- Carries one small plastic crank gear and turns with it in a plastic bush, at up to 1,080 rpm, greased.
- Datum: the bush's front face. The bush is 6.2 mm long and 3 mm outside; it will be bored to suit, with 0.05 mm of play.
- The gear's back lies 0.15 mm ahead of the bush. It can take a blind hole up to 2.5 mm deep, in a hub 3 mm outside.
- Loads at the drive's peak: 5 N across the axle from a link, 3.85 mm ahead of the bush, and up to 3.5 N from the teeth, 2.25 mm ahead.
- The gear must not creep forward out of the bush.
- Another wheel passes 1.25 mm behind the bush's rear face.
- Fitted by hand from behind; 200,000 a year.

The worst bending is at the bush's front face: 5 × 3.85 + 3.5 × 2.25 = 27 N mm. On a 1.2 mm shank that is about 160 MPa, easy for hard-drawn stainless wire, which also stands damp. A 1.0 mm shank would hold too, but 1.2 gives the gear more surface to grip and still leaves nearly 0.9 mm of plastic round it.

The length adds up to 9 mm: 2.5 in the gear, 6.2 in the bush and 0.15 of play at each end. A head 1.8 mm across keeps the axle from moving forward. It is only 0.45 mm high, which leaves 0.65 mm to the passing wheel.

Cold heading makes shank and head from wire in one blow, with no turning, which suits 200,000 a year. The tip tapers for the press into the gear. It gets a fine knurl for grip, which is drawn plain.

The model, in build123d:

```python
"""Crank axle."""

from build123d import *

AXLE_D = 1.2
PIN_HEAD = 0.6
PIN_HEAD_H = 0.45
AXLE_L = 9


def pin_profile(d, length):
    """Half the section of a headed pin; the head bears on z = 0 and the shank points to +z."""
    r, head = d / 2, (d + PIN_HEAD) / 2
    return [(0, -PIN_HEAD_H), (head - 0.2, -PIN_HEAD_H), (head, -PIN_HEAD_H + 0.2), (head, 0), (r, 0), (r, length - 0.2), (r - 0.1, length), (0, length)]


d = AXLE_D
length = AXLE_L

with BuildPart() as pin:
    with BuildSketch(Plane.XZ):
        Polygon(*pin_profile(d, length), align=None)
    revolve(axis=Axis.Z)

result = pin.part
```
